This part closes a drone's power bay from below and carries its contents. Datum: bay centre; x right, y rearward, in mm.

- Bay outside: 340 × 406.
- M4 screws: posts (40, ±196), (±163, ±196), (±163, 0); battery stop (66.5/136.5, 170.5); battery guides (70/133, 0 and ±140); fuse (−54/−14, −185); power module (−69/11, −145); contactor driver (−145/−105, 150).
- M5 bolts: rail saddles (±145, ±66 and ±96); contactor (−132, −114/−182).
- M25 cable entry: (−122, 30).
- Converter air enters within x −82 to 24, y ±115: at least 70 cm² open. Water must drain there.
- The tether's anchor beam lies 1 mm under this part, over x ±15, y ±105.
- The power module sheds heat into this part.
- Load: 12.3 kg battery and 5.6 kg converter, at 3 g.
- 60 a year.

The power module needs a metal floor to cool it, and the battery needs a stiff one. I choose 2 mm 7075-T6 sheet, cut to the bay's full 340 × 406 mm so that the walls stand on it.

The saddle bolts pass through the sheet near its sides, and the battery's guides are screwed down between them, so its weight has a short way to the rails.

Air enters through twelve slots of 90 × 11 mm at 16 mm pitch, six on each side of the middle. Each opens 9.6 cm², 116 cm² in all, and the 5 mm bars between them keep the sheet whole. The anchor beam covers about a third of each slot, so about 79 cm² stay free. Slots 8 mm wide would leave only about 58 cm², 12 cm² too little. The same slots drain water.

Holes are 4.5 mm for M4 and 5.5 mm for M5, which allows for the spread of so many neighbours. The cable entry is 25.3 mm. With no bends, the laser makes the whole part in one setting; anodising follows.

CAD program (CadQuery, mm):

```python
"""Bay floor."""

import cadquery as cq

CLEAR = {3: 3.4, 4: 4.5, 5: 5.5, 6: 6.6, 8: 9}  # ISO 273 medium holes
LOOM_AT = (-122, 30)
LOOM_GLAND = 25
ENTRY_PLAY = 0.3
LEG_Y = 81
SADDLE_X = 145
SADDLE_BOLT = 15
BAY_W = 340
BAY_L = 406
PANEL_T = 2
FLOOR_T = 2
DIVIDER_T = 3
POST = 10
POST_X, POST_Y, MID_X = BAY_W / 2 - PANEL_T - POST / 2, BAY_L / 2 - PANEL_T - POST / 2, 40
POSTS = [(x, y) for x in (MID_X, -POST_X, POST_X) for y in (-POST_Y, POST_Y)] + [(-POST_X, 0), (POST_X, 0)]
DIVIDER_X = MID_X - POST / 2 - DIVIDER_T
CONVERTER = (106, 270, 232)
CONVERTER_FEET = 8
CONVERTER_X = DIVIDER_X - CONVERTER_FEET - CONVERTER[0] / 2
BATTERY, BATTERY_X = (108, 330, 196), 101.5
CHOCK_PITCH = 70
CHOCK_PLAY = 0.5
CHOCK_Y = BATTERY[1] / 2 + CHOCK_PLAY + POST / 2
FOOT_NECK = 36
FOOT_W = 52
SLIDE_PLAY = 0.5
SLIDE_W = 18
SLIDE_SCREWS = (-140, 0, 140)
SLIDE_X, SLIDE_LIP = FOOT_NECK / 2 + SLIDE_PLAY, (FOOT_W - FOOT_NECK) / 2
FLOOR_VENTS, FLOOR_VENT_L, FLOOR_VENT_W = [side * y for side in (-1, 1) for y in range(24, 105, 16)], 90, 11  # air inlets and drains under the converter; the anchor beam covers a third of each
CONTACTOR_AT, CONTACTOR_FEET, FUSE_AT, FUSE_FEET = (-132, -148), 34, (-34, -185), 20
POWER_AT, POWER_FEET = (CONVERTER_X, -145), 40  # the power module, which the floor cools
SWITCHER_AT, SWITCHER_FEET = (-125, 150), 20  # the contactor's driver


def both(half):
    return (-half, half)


SADDLE_HOLES = [(x, y + dy) for x in both(SADDLE_X) for y in both(LEG_Y) for dy in both(SADDLE_BOLT)]
CONTACTOR_HOLES = [(CONTACTOR_AT[0], CONTACTOR_AT[1] + y) for y in both(CONTACTOR_FEET)]
CHOCK_HOLES = [(BATTERY_X + x, CHOCK_Y) for x in both(CHOCK_PITCH / 2)]
SLIDE_HOLES = [(BATTERY_X + x, y) for x in both(SLIDE_X + (SLIDE_LIP + SLIDE_W) / 2) for y in SLIDE_SCREWS]
SWITCHER_HOLES = [(SWITCHER_AT[0] + x, SWITCHER_AT[1]) for x in both(SWITCHER_FEET)]
FUSE_HOLES = [(FUSE_AT[0] + x, FUSE_AT[1]) for x in both(FUSE_FEET)]
POWER_HOLES = [(POWER_AT[0] + x, POWER_AT[1]) for x in both(POWER_FEET)]
BAY_FLOOR_HOLES = {CLEAR[4]: POSTS + CHOCK_HOLES + SLIDE_HOLES + FUSE_HOLES + POWER_HOLES + SWITCHER_HOLES, CLEAR[5]: SADDLE_HOLES + CONTACTOR_HOLES}


def make_bay_floor():
    floor = (
        cq.Workplane("XY")
        .box(BAY_W, BAY_L, FLOOR_T, centered=(True, True, False))
        .faces(">Z")
        .workplane(origin=(0, 0, 0))
        .pushPoints([LOOM_AT])
        .hole(LOOM_GLAND + ENTRY_PLAY)
        .pushPoints([(CONVERTER_X, y) for y in FLOOR_VENTS])
        .slot2D(FLOOR_VENT_L, FLOOR_VENT_W)
        .cutThruAll()
    )
    for d, points in BAY_FLOOR_HOLES.items():
        floor = floor.pushPoints(points).hole(d)
    return floor


result = make_bay_floor()
```
